Please design the end flange of a lockable vacuum coupling.

It follows CF63: 114 mm outside, 17.5 mm thick, eight 8.4 mm holes on 92.2 mm, and an 82.5 mm recess for the copper gasket. The sealing knife is on a separate ring, 82.45 mm outside and 7.85 mm high. Its tip must lie 0.60 to 0.70 mm under the face, and the ring's height holds 0.02 mm either way. The flange backs the ring against the gasket load. A 69.9 mm tube comes through from behind and butts on the ring.

Six 8 mm round spacers stand radially in the rim at mid-thickness, welded in. Seen from the back, anticlockwise from a bolt hole, they sit at 72.5, 92.5, 192.5, 212.5, 312.5 and 332.5 degrees. Each takes up to 290 N across it at 65 mm radius. It bakes at 200 C. We need 200 a year.

The knife ring decides the inside. With the tip 0.65 mm down and the ring 7.85 mm high, the shoulder lies 8.5 mm under the face. Holding that depth to 0.02 mm gives 0.61 to 0.69 mm at the tip. The shoulder runs from the 70 mm bore to the 82.5 mm recess, so a ledge 6.25 mm wide backs the ring. The bore leaves the tube 0.1 mm of play.

I turn it from 316L hollow bar, which welds well and needs no die for 200 pieces. Face, recess and shoulder share one chucking, so the depth isn't lost in a second clamping.

The spacers at 92.5 and 312.5 degrees stand almost in line with bolt holes, where only 6.7 mm of rim is left. Their sockets are therefore blind, flat-bottomed and 5.5 mm deep, leaving 1.2 mm. All six are alike, 8.05 mm wide for a slip fit before welding, and milled after the bolt holes.

The model, in build123d:

```python
"""Flange."""

from build123d import *

FLANGE_D = 114
FLANGE_T = 17.5
BOLTS, BOLT_HOLE, BOLT_CIRCLE = 8, 8.4, 92.2
RECESS_D = 82.5
SHOULDER = 8.5  # under the face: the insert lies on the flange's shoulder, and the neck butts against it
EDGE = 0.3
NECK_D = 70
PAIRS, FIRST_PAIR, PAIR_SPREAD = 3, 82.5, 20
PIVOT_Z = FLANGE_T / 2
SEAT_D, SEAT_DEPTH = 8.05, 5.5  # flat-bottomed socket for a spacer, 1.2 short of the nearest bolt hole
SEAT_R = FLANGE_D / 2 - SEAT_DEPTH
ON_BASE = (Align.CENTER, Align.CENTER, Align.MIN)
SIDES = (-1, 1)
PIVOT_ANGLES = [FIRST_PAIR + 360 / PAIRS * pair + side * PAIR_SPREAD / 2 for pair in range(PAIRS) for side in SIDES]


def radial(angle, radius, z):
    """A plane whose normal points away from the bore."""
    out = Vector(1, 0, 0).rotate(Axis.Z, angle)
    return Plane(out * radius + Vector(0, 0, z), x_dir=(0, 0, 1), z_dir=out)


with BuildPart() as flange:
    Cylinder(FLANGE_D / 2, FLANGE_T, align=ON_BASE)
    chamfer(flange.edges().filter_by(GeomType.CIRCLE), EDGE)
    with Locations(Rot(180, 0, 0)):  # takes the insert, and on it the CF63 copper gasket
        CounterBoreHole(NECK_D / 2, RECESS_D / 2, SHOULDER)
    with PolarLocations(BOLT_CIRCLE / 2, BOLTS):
        Hole(BOLT_HOLE / 2)
    with Locations(*[radial(angle, SEAT_R, PIVOT_Z) for angle in PIVOT_ANGLES]):
        Cylinder(SEAT_D / 2, SEAT_DEPTH, align=ON_BASE, mode=Mode.SUBTRACT)

result = flange.part
```
